- Insulates and holds three 230 V terminals in a heater, and gives a sliding rail latch its end stops.
- Datum: x from mid-width, y toward the wire entries, z forward from the back of the housing (mm).
- Terminals: 7 × 14 × 8 blocks at x 0 and ±10, centred at y 147.5, underside z 15. Wire bores 3.2 at z 17.8; screws at y 143.5 and 151.5, heads 4.5 across.
- Housing: seats at z 13, 2.9 screws at (±21, 147.5), a lid at z 32, an end wall from about y 157 with 5.5 entries on the bores.
- Latch: plate from z -0.1 to -2.1, pushed toward the stops with 14 N, stroke 3.2. Its slots are 2.6 wide and 11 long, at x ±5, from y 138.9 to 149.9 at rest; the stroke runs from there toward +y. The housing floor, at z 7 to 9.5, can guide the stops.
- Between poles: clearance 3, creepage 4.
- 20,000 a year.

Three insulated pockets, screw shrouds and two stops in one piece make this an injection moulding. PA6 V0 is tough and flame-retardant.

Each terminal slides into its pocket from the inner end and is locked by its own screws, so there is no extra fastener. About 2.5 mm of plastic stands between neighbouring pockets. At the entry end a funnel narrows from 5.4 to about 3 mm and guides the ferrule into the 3.2 mm bore without a step.

Towers round the six screws reach to 0.2 mm under the lid, so live heads stay sunk.

Two legs, 2.6 × 8 mm, pass down through the housing floor into the latch's slots. Draft leaves them about 7.8 mm long there, so an 11 mm slot gives the 3.2 mm stroke. With 7 N on each leg, acting 8 mm below the floor that guides it, the bending stress is about 2 MPa. The tips are chamfered to find their holes. Two ears take the screws.

CAD program (build123d, mm):

```python
"""Terminal body."""

from build123d import *

LENGTH = 160
SEAM = 32
WALL = 2.5
PLAY = 0.2
DRAFT = 0.5
CLEAR = 3.4
BOSS_D = 7
LATCH_T = 2
LATCH_GAP = 0.1
LATCH_Z = -LATCH_GAP - LATCH_T
POLE_PITCH, SCREW_YS, TOWER_D = 10, (143.5, 151.5), 7
TERMINAL = (7, 14, 8)
TERMINAL_Z = 15
WIRE_Z = 17.8
BLOCK_YS, BLOCK_T, MOUTH_D, EAR_X = (137.5, 156.6), 1.8, 5.4, 21
STOP_Y = 146
STOP_L = 8
POLE_XS, TERMINAL_Y, BLOCK_Z = (POLE_PITCH, 0, -POLE_PITCH), sum(SCREW_YS) / 2, TERMINAL_Z - PLAY - BLOCK_T
BARRIER_T = POLE_PITCH - TERMINAL[0] - 2 * PLAY
STOPS = [(side * POLE_PITCH / 2, STOP_Y) for side in (-1, 1)]
CUT = Mode.SUBTRACT


def grown(size, by):
    return size[0] + 2 * by, size[1] + 2 * by


def pair(x, y):
    return [(-x, y), (x, y)]


def pad(size, start, end, at=((0, 0),), draft=0, r=0, root=0, axis="z", mode=Mode.ADD):
    """Bosses or pockets along z or y, narrowing by their draft from start to end. size: a diameter, two sides or a sketch; root: the fillet round the foot."""
    with BuildPart() as one:
        with BuildSketch():
            if isinstance(size, Sketch):
                add(size)
            elif isinstance(size, tuple):
                RectangleRounded(*size, r) if r else Rectangle(*size)
            else:
                Circle(size / 2)
        extrude(amount=abs(end - start), taper=draft)
        if root:
            Box(LENGTH, LENGTH, WALL, align=(Align.CENTER, Align.CENTER, Align.MAX))
            fillet(one.faces().filter_by(Plane.XY).sort_by(Axis.Z)[1].inner_wires().edges(), root)
            split(bisect_by=Plane.XY)
    way = end - start
    planes = [Plane((u, v, start), (1, 0, 0), (0, 0, way)) if axis == "z" else Plane((u, start, v), (1, 0, 0), (0, way, 0)) for u, v in at]
    add([plane * one.part for plane in planes], mode=mode)


def terminal_pockets(mode=Mode.ADD):
    at = [(x, TERMINAL_Z + TERMINAL[2] / 2) for x in POLE_XS]
    pad(grown(TERMINAL[::2], PLAY + 0.1), BLOCK_YS[0], TERMINAL_Y + TERMINAL[1] / 2 + PLAY, at, DRAFT, axis="y", mode=mode)


def wire_funnels(mode=Mode.ADD):
    pad(MOUTH_D, BLOCK_YS[1], TERMINAL_Y + TERMINAL[1] / 2 + PLAY, [(x, WIRE_Z) for x in POLE_XS], 32, axis="y", mode=mode)


roof, towers = TERMINAL_Z + TERMINAL[2] + PLAY + BLOCK_T, [(x, y) for x in POLE_XS for y in SCREW_YS]
with BuildPart() as body:
    pad((3 * POLE_PITCH + BARRIER_T, BLOCK_YS[1] - BLOCK_YS[0]), BLOCK_Z, roof, [(0, sum(BLOCK_YS) / 2)], DRAFT)
    pad(TOWER_D, roof, SEAM - PLAY, towers, DRAFT)
    pad(4.9, SEAM, WIRE_Z, towers, DRAFT, mode=CUT)
    # A pocket, open at its inner end, and a funnel for each pole; its screws lock the terminal in
    terminal_pockets(CUT)
    wire_funnels(CUT)
    # Ears, and two pointed legs that pass through the base as the latch's stops
    pad((2 * EAR_X + BOSS_D, BOSS_D), BLOCK_Z, BLOCK_Z + BLOCK_T - PLAY, [(0, TERMINAL_Y)], r=3)
    pad(CLEAR, BLOCK_Z, TERMINAL_Z, pair(EAR_X, TERMINAL_Y), mode=CUT)
    pad((BARRIER_T, STOP_L), BLOCK_Z, LATCH_Z - 0.8, STOPS, DRAFT)
    chamfer(body.edges().group_by(Axis.Z)[0], 0.7)

result = body.part
```
